- Fastens the lower end of a robot's mast to a steel plate.
- Datum: the mast's centre; x along its wide side.
- Mast above: an aluminium section, 80 x 40 mm, with two M8 threads in its end at x = ±20, 22 mm deep.
- Plate below: flat, with four M6 threads at x = ±72, y = ±10.
- A cabinet wall stands at y = -20, flush with the mast's face, and must not be touched.
- Nothing may stand out underneath.
- The mast is also tied 224 mm higher up. A 200 N sideways push at its top leaves 790 N of side force here, along x.
- The mast comes off for service from above.
- Indoors, wiped down.
- 60 a year.

The mast's threads face down and the plate's face up, so a flat plate wider than the mast can take both sets of screws. I laser-cut it from 7.94 mm 6061-T6, 168 x 39 mm. No bend or weld is needed.

Two M8 holes are countersunk from below, so the screws into the mast lie flush and the foot sits flat. The countersink takes about 4.5 mm and leaves 3.5 mm of metal under each head.

Four 6.6 mm holes lie beyond the mast's sides, where a key reaches the M6 screws from above. Mast and foot then come off together. The 790 N side force is 198 N a screw, about 10 MPa even if friction is ignored.

The 39 mm width keeps the edge 0.5 mm off the cabinet wall. Tumbling takes off the sharp edges, and the corners have a 4 mm radius.

The model, in OpenSCAD:

```openscad
// Mast foot.

$fn = 96;

CLEAR_6 = 6.6;
CLEAR_8 = 9.0;
SUNK_HEAD = 2.24;  // ISO 10642: head over thread
PLATE_T = 7.94;
MAST_BORES = [-20, 20];
MAST_FOOT = [168, 39];
MAST_FOOT_SCREWS = [72, 10];
CORNER_R = 4;
eps = 0.01;

function corners(x, y) = [for (a = [-1, 1], b = [-1, 1]) [a * x, b * y]];

module pierce(points, d) {
    for (p = points)
        translate(p) circle(d = d);
}

module mast_foot_face() {
    difference() {
        offset(r = CORNER_R)
            square([MAST_FOOT.x - 2 * CORNER_R, MAST_FOOT.y - 2 * CORNER_R], center = true);
        pierce(corners(MAST_FOOT_SCREWS.x, MAST_FOOT_SCREWS.y), CLEAR_6);
    }
}

// 90 degree countersink, open at the underside
module countersunk_bore(r, head_r, depth) {
    rotate_extrude()
        polygon([
            [0, -eps],
            [head_r + eps, -eps],
            [r, head_r - r],
            [r, depth + eps],
            [0, depth + eps]
        ]);
}

difference() {
    linear_extrude(height = PLATE_T) mast_foot_face();
    for (x = MAST_BORES)
        translate([x, 0, 0])
            countersunk_bore(CLEAR_8 / 2, SUNK_HEAD * 4, PLATE_T);
}
```
